A sliding carriage in a hand tool has an open side, 54 long and 17 high (mm), that needs closing while its adjusting screws stay within reach of a 1.5 hex key. From the front lower corner of that side, two M2 cap screws with 3.8 heads sit at 21 and 39 along, 6.6 up, and a blade's M2.5 screw at 30 along, 17.3 up; tapped M2.5 holes for countersunk screws with 4.7 heads are at 4.6 and 50.8 along, 8.5 up, and the carriage's front end has a finger hollow 1 deep from 0.9 to 16.1 up. It carries only finger pressure, may stand out 6 at most, and is wanted 20,000 times a year.

The cover carries no working load and has holes and a shaped edge, so I mould it in ABS, with 1° of draft on its outline.

It is 2.6 mm thick: the countersunk heads sink 1.4 mm and leave 1.2 mm under them. Two 4.6 mm holes clear the cap screws' heads and let the key in without taking the cover off. The blade's screw lies just above the top edge, so its hole becomes an open notch.

The front edge steps back 1 mm between bevels, so that the carriage's finger hollow runs on across the cover. The rear corners are rounded to 1.2 mm. Two crossing grooves, 1.3 mm wide and 0.5 mm deep, run along the outer face.

CAD program (CadQuery, mm):

```python
"""Side cover. x points out of the carriage, y to its rear and z up; the front lower corner of its open side is at (49, 2, 5)."""

import math

import cadquery as cq

DRAFT = 1


def span(middle, size):
    return middle - size / 2, middle + size / 2


PAD_TOP = 32.25
BLADE_Y = 32
BLADE_D = 20
BLADE_RISE = 0.05
BLADE_Z = PAD_TOP + BLADE_RISE - BLADE_D / 2
CARRIAGE_X, CARRIAGE_Y, CARRIAGE_MID, CARRIAGE_H, COVER_X = (36, 49), (2, 56), 13.5, 17, 51.6
CARRIAGE_Z = span(CARRIAGE_MID, CARRIAGE_H)
DISH_Z, DISH_DEPTH = span(CARRIAGE_MID, 15.2), 1
COVER_SCREWS = [(6.6, CARRIAGE_MID), (52.8, CARRIAGE_MID)]
FLAT_HEAD_D = 4.7
FLAT_RIM = 0.4
LOCK_SCREWS, ACCESS_D = [(y, 11.6) for y in span(BLADE_Y, 18)], 4.6
WAVE_RISE, WAVE_RUN, WAVE_R, WAVE_W, WAVE_DEPTH = 11.8, 13.6, 8, 1.3, 0.5
CORNER_R = 1.2

(y0, y1), (z0, z1), (d0, d1) = CARRIAGE_Y, CARRIAGE_Z, DISH_Z
thickness = COVER_X - CARRIAGE_X[1]

# the outline, drawn in by the draft at the outer face
inner = (
    cq.Workplane("YZ", origin=(CARRIAGE_X[1], 0, 0))
    .moveTo(y0, z0)
    .lineTo(y1 - CORNER_R, z0)
    .tangentArcPoint((CORNER_R, CORNER_R))
    .lineTo(y1, z1 - CORNER_R)
    .tangentArcPoint((-CORNER_R, CORNER_R))
    .lineTo(y0, z1)
    .lineTo(y0, d1)
    .lineTo(y0 + DISH_DEPTH, d1 - DISH_DEPTH)
    .lineTo(y0 + DISH_DEPTH, d0 + DISH_DEPTH)
    .lineTo(y0, d0)
    .close()
    .val()
)
inset = thickness * math.tan(math.radians(DRAFT))
outer = inner.offset2D(-inset, "intersection")[0].translate(cq.Vector(thickness, 0, 0))
cover = cq.Workplane(obj=cq.Solid.makeLoft([inner, outer]))

face = cq.Workplane("YZ", origin=(COVER_X, 0, 0))
slope = math.atan2(WAVE_RISE, WAVE_RUN)
tangent = WAVE_R * math.tan(slope / 2)  # from a bend's corner to the ends of its arc
for way in 1, -1:  # two crossing grooves
    (za, zb), (ya, yb) = span(CARRIAGE_MID, way * WAVE_RISE), span(BLADE_Y, WAVE_RUN)
    dy, dz = tangent * math.cos(slope), way * tangent * math.sin(slope)
    groove = (
        face.moveTo(y0 - 1, za)
        .lineTo(ya - tangent, za)
        .tangentArcPoint((tangent + dy, dz))
        .lineTo(yb - dy, zb - dz)
        .tangentArcPoint((dy + tangent, dz))
        .lineTo(y1 + 1, zb)
        .offset2D(WAVE_W / 2)
        .extrude(-WAVE_DEPTH, combine=False)
    )
    cover = cover.cut(groove)

# the key reaches the lock screws and the blade's screw
cover = (
    cover.copyWorkplane(face)
    .pushPoints(LOCK_SCREWS + [(BLADE_Y, BLADE_Z)])
    .circle(ACCESS_D / 2)
    .cutBlind(-thickness, taper=DRAFT)
)
cover = (
    cover.copyWorkplane(face)
    .pushPoints(COVER_SCREWS)
    .circle((FLAT_HEAD_D + 0.1) / 2)
    .cutBlind(-FLAT_RIM)
)
cover = (
    cover.copyWorkplane(cq.Workplane("YZ", origin=(COVER_X - FLAT_RIM, 0, 0)))
    .pushPoints(COVER_SCREWS)
    .cskHole(2.7, FLAT_HEAD_D, 90)
)

result = cover
```
